Shaft seal housing for an underwater thruster, to be swapped by hand on a boat.
- Shaft: 3 mm, up to 4,000 rpm.
- Seals: lip seals 3 x 8 x 2 and 3 x 6 x 2 mm, with oil between them. The crew must be able to see the oil.
- Socket: 12 mm bore, at least 9.4 mm deep from its end face, with a bearing at the bottom. An O-ring of 10 x 1 mm seals it.
- The propeller hub begins 16 mm outside that end face and is the only stop if the housing creeps out.
- One of the three positions also needs a 1.5 mm washer outside the outer seal, and has a cover with a 16.4 mm hole through which the housing must pass.
- Sea pressure up to 3.1 MPa; 900 a year.

Clear cast acrylic lets the crew see the oil. At this number the cartridge is turned from rod, with both seal seats stepped down from the outer end, so they share one axis.

The sea must push each seal against something solid. The 8 mm seat therefore ends at a 6.5 mm oil room, and the 6 mm seat at a 3.4 mm shaft hole. The outer seat is 3.5 mm deep: 2 mm for the seal and 1.5 mm for the washer.

The spigot is 11.94 mm across and 9 mm long, so it stays off the bottom of the shallowest socket. Its groove squeezes the O-ring by 20 %.

No thread is needed. The sea presses the cartridge home with 3.1 × 106 mm² = 330 N. Its 14 mm collar ends 2 mm from the hub, so it can creep only that far, with the O-ring still inside the bore. At 15.6 mm, the collar passes the cover.

The model, in CadQuery:

```python
"""Seal cartridge. The room between its two lip seals is filled with oil; the sea presses each seal against a shoulder."""

import cadquery as cq

SHAFT_D = 3
CARTRIDGE_BORE = 12
CARTRIDGE_LENGTH = 14


def groove(outer, root, start, width):
    return [(outer, start), (root, start), (root, start + width), (outer, start + width)]


CARTRIDGE_SPIGOT, CARTRIDGE_SEAL_Z, LIP_SEAL_D, INNER_SEAL_D, INNER_SEAL_Z, OIL_ROOM = 9, -4.85, 8, 6, -7.5, (6.5, -5)

# (diameter, z)
SEAL_CARTRIDGE = [
    (CARTRIDGE_BORE - 0.06 - 2 * 0.4, -CARTRIDGE_SPIGOT),
    (CARTRIDGE_BORE - 0.06, -CARTRIDGE_SPIGOT + 0.4),
    *groove(CARTRIDGE_BORE - 0.06, 10.4, CARTRIDGE_SEAL_Z - 0.65, 1.3),
    (CARTRIDGE_BORE - 0.06, 0),
    (15.6, 0),
    (15.6, CARTRIDGE_LENGTH - 1),
    (15.6 - 2 * 1, CARTRIDGE_LENGTH),
    (LIP_SEAL_D + 2 * 0.3, CARTRIDGE_LENGTH),
    (LIP_SEAL_D, CARTRIDGE_LENGTH - 0.3),
    (LIP_SEAL_D, CARTRIDGE_LENGTH - 3.5),
    (OIL_ROOM[0], CARTRIDGE_LENGTH - 3.5),
    OIL_ROOM,
    (INNER_SEAL_D, OIL_ROOM[1]),
    (INNER_SEAL_D, INNER_SEAL_Z),
    (SHAFT_D + 0.4, INNER_SEAL_Z),
    (SHAFT_D + 0.4, -CARTRIDGE_SPIGOT),
]

result = (
    cq.Workplane("XZ")
    .polyline([(d / 2, z) for d, z in SEAL_CARTRIDGE])
    .close()
    .revolve(360, (0, 0, 0), (0, 1, 0))
)
```
